- Lets the light of a small white LED out through the side of a drone's arm, and hides the circuit board behind it.
- The arm's wall is 1.0 mm thick and leans inward by one degree toward the top. Its opening is 13 mm wide at the bottom and 12.8 mm at the top, 6.2 mm high, with 1.1 mm radii in the upper corners.
- The opening has no lower edge. A flat plate closes it after assembly.
- Behind the wall, two posts with 11.4 mm between them leave 1.3 mm of depth at the bottom and 1.1 mm at the top of the opening.
- The outer face should end flush with the arm.
- Each aircraft has two left-handed and two right-handed arms, and assemblers should not have to sort windows. 400,000 a year in all.
- Load: knocks from outside. Outdoor use in dry weather.

One window has to suit both hands of arm, so it is symmetrical left to right and top to bottom. All four corners of its face have the 1.1 mm radius, though only the upper two need it.

It needs no glue or screw. A flange of 15 x 6.1 mm, 1.0 mm thick, lies behind the wall and overlaps the opening by about 1 mm at each end. The two posts keep it there, and the closing plate keeps it from dropping out. A knock from outside presses the flange onto the posts.

The face is 12.6 x 5.95 mm, which leaves 0.1 to 0.2 mm at each side. It stands 1.15 mm proud of the flange: the wall's thickness and the 0.15 mm gap behind it at the bottom, so there it ends flush. The wall leans in by 0.1 mm over the opening's height, so at the top the face stands 0.1 mm proud, which is no more than the flange's play there.

I mould it in milky PC. That scatters the LED's point of light, hides the board and stands knocks. The mould parts at the flange, and the face tapers by one degree.

The model, in CadQuery:

```python
"""Arm window. Lies with its outer face toward +z."""

import cadquery as cq

WALL = 1.0
DRAFT = 1.0
ARM_BOTTOM = 27.6
ARM_SEAM = ARM_BOTTOM + WALL
WINDOW_L = 13.0
WINDOW_TOP = 34.8
WINDOW_R = 1.1

high = WINDOW_TOP - ARM_SEAM
outline = (
    cq.Sketch()
    .rect(WINDOW_L - 0.4, high - 0.25)
    .vertices()
    .fillet(WINDOW_R)
    .reset()
)
pane = cq.Workplane("XY").placeSketch(outline).extrude(WALL + 0.15, taper=DRAFT)
window = (
    cq.Workplane("XY")
    .rect(WINDOW_L + 2, high - 0.1)
    .extrude(-WALL)
    .union(pane)
)

result = window
```
